- The load floor of an outdoor cart; it also covers the electrics and is lifted off for service.
- Datum: the middle of the deck frame's top. The frame is 870 mm long here and 600 mm wide.
- Side rails, 30 mm wide, have their middles 285 mm to each side, with 8 mm nut slots on top.
- Four cross members support it between the rails; the widest gap is 280 mm.
- Crates slide across it, so nothing may stand up.
- Load: 100 kg, at worst on one small spot between two supports.
- Rain, grit and sun. One person must be able to lift it.
- 20 a year.

I take one flat sheet, laser-cut to 870 x 600 mm, so that water and grit find no seam over the electrics. In 4 mm aluminium it weighs 5.6 kg, which one person lifts easily; steel of that thickness would be near 16 kg.

For the worst spot, some 30 mm across, I put 1,000 N in the middle of the 280 mm gap and let only 200 mm of width carry it, since the sheet bends most right under the load: 70 N m on 533 mm³, about 131 MPa, some two thirds of the yield of 5052-H32, 193 MPa.

Six countersunk M5 screws go into the side rails' slots, 420 mm apart, with their heads flush for the crates. The countersink is 2.85 mm deep. In 3 mm sheet it would leave a knife edge, so 4 mm is also the least that the screws allow. Powder coating protects the surface.

The part in CadQuery (millimetres):

```python
"""Deck panel."""

import cadquery as cq

CELL = 30
DECK_LENGTH, DECK_WIDTH = 900, 600
DECK_SIDE = DECK_WIDTH / 2 - CELL / 2
PANEL = 4
PANEL_SCREWS = (45, 465, 885)
CLEARANCE = {3: 3.4, 4: 4.5, 5: 5.5, 6: 6.6, 8: 9, 10: 11}

PANEL_X = (DECK_LENGTH + CELL) / 2
PANEL_HOLES = [(x - PANEL_X, side * DECK_SIDE) for x in PANEL_SCREWS for side in (-1, 1)]
SUNK_HEAD = 2.24  # ISO 10642: the head, in thread diameters

panel = (
    cq.Workplane("XY")
    .box(DECK_LENGTH - CELL, DECK_WIDTH, PANEL, centered=(True, True, False))
    .edges("|Z")
    .fillet(4)
    .faces(">Z")
    .workplane()
    .pushPoints(PANEL_HOLES)
    .cskHole(CLEARANCE[5], 5 * SUNK_HEAD, 90)
)

result = panel
```
